Two small servo motors in a robot's forearm each drive a belt, and each needs a carrier that also sets the belt's tension. With the motor's axis as datum and "ahead" along the belt, the motor has a 60 mm square flange with a 50 mm pilot, 3 mm high, and four M4 clearance holes on a 70 mm circle, reached only from the motor's side. It hangs in a window 64 mm high in the floor of a bay; for one of the two motors the window ends 31 mm ahead of the axis. The floor has four M4 threads, 37 mm above and below the axis, 1 mm behind and 19 mm ahead of it. The bay is 90 mm high but, at the tighter of the two places, starts only 17 mm behind the axis; further back there is a slot 64 mm high, 8 mm deep over the floor. The belt pulls with about 150 N, and 600 carriers are needed a year.

The carrier lies on the bay's floor with the motor hanging beneath it. Its middle is 60 mm square, like the motor, and slips into the 64 mm slot. The ears are 88 mm high, so they fit only in the bay. They start 10 mm behind the axis, which still leaves 5 mm when the motor is pushed right back.

Each of the four holes in the ears is a slot with 4 mm of travel along the belt, 2 mm each way. The motor reaches 30 mm ahead of its axis, so where the window ends at 31 mm it can go only 1 mm ahead, and 3 mm of travel is left. Tensioning pulls the motor back, where both have their full 2 mm. Four M4 screws at about 4 kN hold 4 × 4,000 × 0.15 = 2,400 N by friction, far above the belt's 150 N.

The motor's screws come from behind, so its four holes are tapped in the plate. The 5 mm thickness gives them thread, takes the 3 mm pilot and stays under the slot's 8 mm.

It is cut from S235 by laser, drilled, tapped and zinc plated.

The part in CadQuery (millimetres):

```python
"""Motor plate."""

import cadquery as cq

CLEARANCE = {3: 3.4, 4: 4.5, 5: 5.5, 6: 6.6, 8: 9, 10: 11, 12: 13.5, 16: 18}

MOTOR_5 = dict(pilot=50, circle=70, screw=4)
MOTOR_PLATE, MOTOR_PLATE_THICK, EAR_FROM, EAR_HIGH, EAR_SPOTS, EAR_SLOT = 60, 5, -10, 88, [(u, v) for u in (-1, 19) for v in (-37, 37)], 4
MOTOR_PLATE_BORE = MOTOR_5["pilot"] + 0.3


ears = (
    cq.Workplane("XY")
    .center((MOTOR_PLATE / 2 + EAR_FROM) / 2, 0)
    .rect(MOTOR_PLATE / 2 - EAR_FROM, EAR_HIGH)
    .extrude(MOTOR_PLATE_THICK)
    .edges("|Z")
    .fillet(5)
)

carrier = (
    cq.Workplane("XY")
    .rect(MOTOR_PLATE, MOTOR_PLATE)
    .extrude(MOTOR_PLATE_THICK)
    .edges("|Z")
    .fillet(2)
    .union(ears)
)

bore = cq.Workplane("XY").circle(MOTOR_PLATE_BORE / 2).extrude(MOTOR_PLATE_THICK)
slots = (
    cq.Workplane("XY")
    .pushPoints(EAR_SPOTS)
    .slot2D(EAR_SLOT + CLEARANCE[4], CLEARANCE[4])
    .extrude(MOTOR_PLATE_THICK)
)
screws = (
    cq.Workplane("XY")
    .polarArray(MOTOR_5["circle"] / 2, 45, 360, 4)
    .circle(MOTOR_5["screw"] / 2)
    .extrude(MOTOR_PLATE_THICK)
)

result = carrier.cut(bore).cut(slots).cut(screws)
```
